Lower part of a drone's right tail fin, joining three assemblies.

- Datum: x aft from the aircraft's nose, y outboard from the fin's own plane, z from the ground.
- Tail tube: 30 mm diameter, axis at y 0, z 396, ending at x 2235. Bonded.
- Fin above: meets at z 445 with a section from x 2192 to 2512, 28 mm thick. Its plug reaches 12 mm down inside. The fixed fin ends at x 2440; behind that the rudder swings, with its foot at z 447.
- Stabiliser: end face at y -22, section x 2205 to 2490, about 31 mm thick, centred at z 396. Two M6 thumb screws enter from outboard at x 2258 and 2402, 50 mm long under the head, with threads starting at y -22.
- The elevator swings from x 2419 aft, with its end at y -23.
- Leads run from the tube up to the fin, and into the stabiliser at x 2312, z 396.
- Loads: 70 N up or down from the stabiliser, 60 N sideways from the fin.
- Outdoors, light rain; 100 a year.

A tube, a fin and a stabiliser meet here at right angles, with leads running between them. Nylon powder printing makes the hollow junction in one piece.

The tube slides 145 mm into a 30.3 mm socket, a long bond for the fin's sideways twist and the tail's bending. The socket is about 4 mm thick along its middle and tapers at both ends.

A seat shaped like the stabiliser's section reaches y -22, with 2 mm walls. It stops at x 2420, so most of the elevator's end has open space beside it. Two 13 mm posts run right through to y 18 and take the thumb screws' clamping force, so the thin walls don't. The 50 mm screws then reach 10 mm into the stabiliser.

Elsewhere the fin's wall is about 1.3 mm, but only 0.8 mm along the raked leading edge below z 381. The top is open for the upper fin's plug, and the foot is solid for 6 mm against knocks. Two 12 mm ways carry the leads.

A 4 mm drain hole runs straight down through the foot at x 2270, y 0. The part's top stays open to rain under the rudder from x 2440 to 2474, and above a closed foot over 0.15 litre could gather before it spilled into the stabiliser by the leads' way.

The part in CadQuery (millimetres):

```python
"""Right fin root."""

import math
import cadquery as cq

CLEAR = {2.2: 2.5, 3: 3.4, 4: 4.5, 5: 5.5, 6: 6.6}
BOOM_Y = 710
STAB_SKIN = 0.8
BOOM_Z = 396
TUBE_D = 30
TUBE_X = (1760, 2235)
FIN_ROWS = [(320, 2235, 2335, 5), (381, 2163, 2515, 15), (445, 2192, 2512, 14), (773, 2305, 2498, 9)]  # z, edges, half thickness
FIN_WALL = 1.3
FIN_DRAIN_X, FIN_DRAIN_D = 2270, 4
SEAT_WALL = 2
FIN_SOCKET = [(2090, 17), (2150, 19.5), (2215, 19.5), (2255, 17), (2272, 12)]  # x, radius
STAB_LE, STAB_TE, STAB_HIGH, STAB_HALF = 2205, 2490, 14.5, 688
STAB_BOLTS_X, STAB_CABLE_X, KNOB_SEAT = (2258, 2402), 2300, 18
FLAP_CHORD = 66
SKIN_EDGE = 4


def cos(degrees):
    return math.cos(math.radians(degrees))


def steps(a, b, count):
    return [a + (b - a) * k / (count - 1) for k in range(count)]


def straight(rows, t):
    """The row at t, on straight lines between the rows."""
    a, b = next(((a, b) for a, b in zip(rows, rows[1:]) if t <= b[0]), rows[-2:])
    return [u + (v - u) * (t - a[0]) / (b[0] - a[0]) for u, v in zip(a[1:], b[1:])]


def parallel(outline, t, off):
    """The section outline(t) of a body, moved outward by off, square to the body's surface."""
    here, there, moved = outline(t), outline(t + 0.01), []
    for k, (p, q) in enumerate(zip(here, there)):
        a, b = here[max(k - 1, 0)], here[min(k + 1, len(here) - 1)]
        nu, nv = (b[1] - a[1]) / math.dist(a, b), (a[0] - b[0]) / math.dist(a, b)
        reach = off * math.hypot(1, ((q[0] - p[0]) * nu + (q[1] - p[1]) * nv) / 0.01)
        moved.append((p[0] + nu * reach, p[1] + nv * reach))
    return moved


def spline(points):
    return cq.Edge.makeSpline([cq.Vector(*p) for p in points], parameters=list(range(len(points))))


def ring(*runs):
    """A closed wire: each run of points is a spline, and straight lines join one run to the next."""
    edges = []
    for run, following in zip(runs, runs[1:] + runs[:1]):
        if len(run) > 1:
            edges.append(spline(run))
        if math.dist(run[-1], following[0]) > 1e-6:
            edges.append(cq.Edge.makeLine(cq.Vector(*run[-1]), cq.Vector(*following[0])))
    return cq.Wire.assembleEdges(edges)


def rod(d, start, end):
    way = cq.Vector(*end) - cq.Vector(*start)
    return cq.Solid.makeCylinder(d / 2, way.Length, cq.Vector(*start), way)


def thickness(s):
    """An aerofoil's height at the share s of its chord; 1 at its thickest."""
    return 10.25 * (0.2969 * s ** 0.5 - 0.126 * s - 0.3516 * s ** 2 + 0.2843 * s ** 3 - 0.1036 * s ** 4) * (1 - 0.3 * s * s)


def foil(lead, trail, high, end=1, start=0, count=17):
    """(x, height) over one face, from the share end of the chord forward to the share start."""
    shares = [end * (1 - cos(angle)) for angle in steps(90, math.degrees(math.acos(1 - start / end)), count)]
    return [(lead + s * (trail - lead), high * max(thickness(s), 0)) for s in shares]


def foil_face(outline, t, off):
    """The face outline(t) moved out by off. If it reaches the leading edge, that stays on the chord."""
    points = parallel(outline, t, off)
    (x0, high), (x1, _) = outline(t)[-1], outline(t + 0.01)[-1]
    return points if high else points[:-1] + [(x0 - off * math.hypot(1, (x1 - x0) / 0.01), 0)]


def stab_line(off=0, end=1, start=0):
    return foil_face(lambda _: foil(STAB_LE + STAB_SKIN, STAB_TE - STAB_SKIN, STAB_HIGH, end, start), 0, off)


def stab_share(x):
    return (x - STAB_LE - STAB_SKIN) / (STAB_TE - STAB_LE - 2 * STAB_SKIN)


def fin_line(z, off=0, end=1):
    """One face of a fin at the height z, measured from the inside of its wall."""
    lead, trail, half = straight(FIN_ROWS, z)
    return foil_face(lambda _: foil(lead + FIN_WALL, trail, half - FIN_WALL, end), 0, off)


def both_faces(upper, lower, put):
    """A whole aerofoil from its two faces, each point placed by put(x, height)."""
    return ring([put(x, h) for x, h in upper], [put(x, -h) for x, h in lower[::-1]])


def fin_solid(heights, off, end=1):
    return cq.Solid.makeLoft([both_faces(fin_line(z, off, end), fin_line(z, off, end), lambda x, h: (x, h, z)) for z in heights], True)


ELEVATOR_X = STAB_TE - FLAP_CHORD

(z0, *_), (z1, *_), (z2, *_) = FIN_ROWS[:3]
seat = BOOM_Y - STAB_HALF


def stab_solid(off, end, length):
    line = stab_line(off, stab_share(end))
    section = both_faces(line, line, lambda x, h: (x, 0, BOOM_Z + h))
    return cq.Workplane("XZ").newObject([section]).toPending().extrude(length)


bore = [(x, r - SEAT_WALL) for x, r in FIN_SOCKET[-2:]]
socket = (
    cq.Workplane("XY", origin=(0, 0, BOOM_Z))
    .polyline([(FIN_SOCKET[0][0], 0), (TUBE_X[1] + 3, 0), (TUBE_X[1] + 3, TUBE_D / 2), *bore, *FIN_SOCKET[::-1]])
    .close()
    .revolve(360, (0, 0, 0), (1, 0, 0))
)

root = (
    cq.Workplane(obj=fin_solid((z0, z1, z2), FIN_WALL))
    .union(stab_solid(STAB_SKIN, ELEVATOR_X - SKIN_EDGE, seat))
    .cut(fin_solid((z0 + 6, z1, z2), 0, 0.88))
    .cut(stab_solid(STAB_SKIN - SEAT_WALL, ELEVATOR_X - SKIN_EDGE - SEAT_WALL, seat - SEAT_WALL))
    .union(socket)
    .cut(rod(TUBE_D + 0.3, (FIN_SOCKET[0][0], 0, BOOM_Z), (TUBE_X[1], 0, BOOM_Z)))
    # cable ways from the tube to the rudder's servo and to the stabiliser
    .cut(rod(12, (TUBE_X[1], 0, BOOM_Z + 10), (FIN_SOCKET[-1][0], 0, BOOM_Z + 10)))
    .cut(rod(12, (STAB_CABLE_X + 12, 0, BOOM_Z), (STAB_CABLE_X + 12, -seat, BOOM_Z)))
    # rain comes in under the rudder, and leaves through the foot
    .cut(rod(FIN_DRAIN_D, (FIN_DRAIN_X, 0, z0 - 1), (FIN_DRAIN_X, 0, z0 + 7)))
)
for x in STAB_BOLTS_X:
    root = root.union(rod(13, (x, -seat, BOOM_Z), (x, KNOB_SEAT, BOOM_Z)))
    root = root.cut(rod(CLEAR[6], (x, -seat, BOOM_Z), (x, KNOB_SEAT, BOOM_Z)))

result = root
```
